Wheels on driven shafts carry circuit boards through an etchant spray. They must grip the board without shading or marking it.

- Shaft: 10 mm titanium, knurled under the wheels. Eight wheels stand on it at 44 mm pitch and turn with it, with no separate fastener.
- Tread diameter: 30 mm, the same on every wheel, since other rollers of that size drive the same board.
- The next shaft lies 45 mm away and carries like wheels.
- Load: about 1 N on each wheel, turning at up to 18.5 rpm.
- Ferric chloride spray at 40 °C, 50 °C at most. Contact with bare copper and with resist.
- Spray must be able to pass through the wheel as well as round it.
- Needed: 3,840 a year.

At 3,840 a year, a small mould replaces thousands of turning cycles and makes every tread alike. PP resists the etchant, is softer than copper and moulds easily.

The tread is only 4 mm wide, so it covers little of the board. It is crowned, 30 mm in the middle and 29.9 mm at the edges, so the board touches a narrow line. The mould parts at that crown, the largest diameter, and both halves draw freely. The hub and the inside of the rim taper for the same reason.

A 1.6 mm web joins rim and hub. Five 4 mm holes in it let spray through, and 1 N asks for no more material.

The hub is 6 mm wide, wider than the tread, for a longer hold on the shaft. Its bore is 9.91 mm, and the 0.09 mm of interference presses the plastic into the knurl.

The part in build123d (millimetres):

```python
"""Conveyor wheel. Moulded: a crowned rim, a web that lets the spray through, and a hub."""

from build123d import *

ROLLER_D = 30
SHAFT_D = 10
SEAT_PRESS = 0.09


def outline(*points):
    """A closed outline through (u, v), or (u, v, corner radius)."""
    Polygon(*(p[:2] for p in points), align=None)
    for u, v, radius in (p for p in points if len(p) == 3):
        fillet(vertices().sort_by_distance((u, v, 0))[0], radius)


def turned(*profile, mode=Mode.ADD):
    """A closed profile of (radius, z), or (radius, z, fillet), revolved about z."""
    with BuildSketch(Plane.XZ) as section:
        outline(*profile)
    revolve(section.sketch, Axis.Z, mode=mode)


hole, rim = (SHAFT_D - SEAT_PRESS) / 2, ROLLER_D / 2
side = [(hole, 3), (6.9, 3), (7, 0.8, 0.6), (rim - 2.2, 0.8, 0.6), (rim - 2, 2), (rim - 0.05, 2)]
with BuildPart() as p:
    turned(*((r, -z, *blend) for r, z, *blend in side), (rim, 0), *reversed(side))
    with PolarLocations(10, 5):
        Cylinder(2, 4, mode=Mode.SUBTRACT)

result = p.part
```
